A polar rover carries a pan-and-tilt camera on one side of its front rail and a positioning antenna on the other. Each needs a seat ahead of the rail.

- The rail is a steel box section, 40 mm high, with outer corners of 8 mm radius. Datum: its front face and top edge.
- The instrument's axis stands 43 mm ahead of the face, and its base 8 mm below the top edge.
- Bases are 70 and 76 mm in diameter, each with three M4 threads, 10 mm deep, on a 50 mm circle, one of them straight ahead.
- The camera weighs 1.4 kg, with its centre about 100 mm above the seat. Allow for shocks of 5 g in any direction.
- The seat must not shake the camera's picture.
- Outdoors, in snow, at -25 °C.
- Four a year.

The seat is a short cantilever that has to be stiff and stay on the rail for good. I laser-cut it from 5 mm S235, which welds straight to the steel rail and needs no bend.

The plate is 80 mm wide, with a round end of 40 mm radius about the instrument's axis. That leaves 2 mm round the larger base. Its square end butts against the rail. With the top face 8 mm below the rail's edge, the plate meets the flat of the wall just under the corner radius, where it can be welded above and below.

A 5 g shock on 1.4 kg is 69 N. At 100 mm height it bends the root by 6.9 N m, and 6900 / 333 mm³ gives 21 MPa. Three 4.5 mm holes take M4 screws from below, so the instrument comes off without touching the weld.

CAD program (OpenSCAD, mm):

```openscad
// Camera shelf.
// About the camera's pan axis, with z from the plate's underside, 13 below the rail's top edge.
// The rail's front face lies at x = -43.

$fn = 96;

CLEAR_4 = 4.5;

RAIL = [40, 40, 3];
END_X = 485;
HALF_L = END_X + RAIL[0] / 2;
SHELF_T = 5;
CAMERA_AT = [548, 200];  // the positioning antenna stands on a like shelf at the other side

function polar(radius, angle) = [radius * cos(angle), radius * sin(angle)];

function circle_of(diameter, count, start = 0) =
    [for (k = [0 : count - 1]) polar(diameter / 2, start + 360 * k / count)];

CAMERA_SCREWS = circle_of(50, 3);

// Round holes in a sketch.
module cut_round(points, diameter) {
    difference() {
        children();
        for (p = points)
            translate(p) circle(d = diameter);
    }
}

module camera_shelf() {
    reach = CAMERA_AT[0] - HALF_L;
    linear_extrude(height = SHELF_T)
        cut_round(CAMERA_SCREWS, CLEAR_4)
            union() {
                circle(r = 40);
                translate([-reach, -40]) square([reach, 80]);
            }
}

camera_shelf();
```
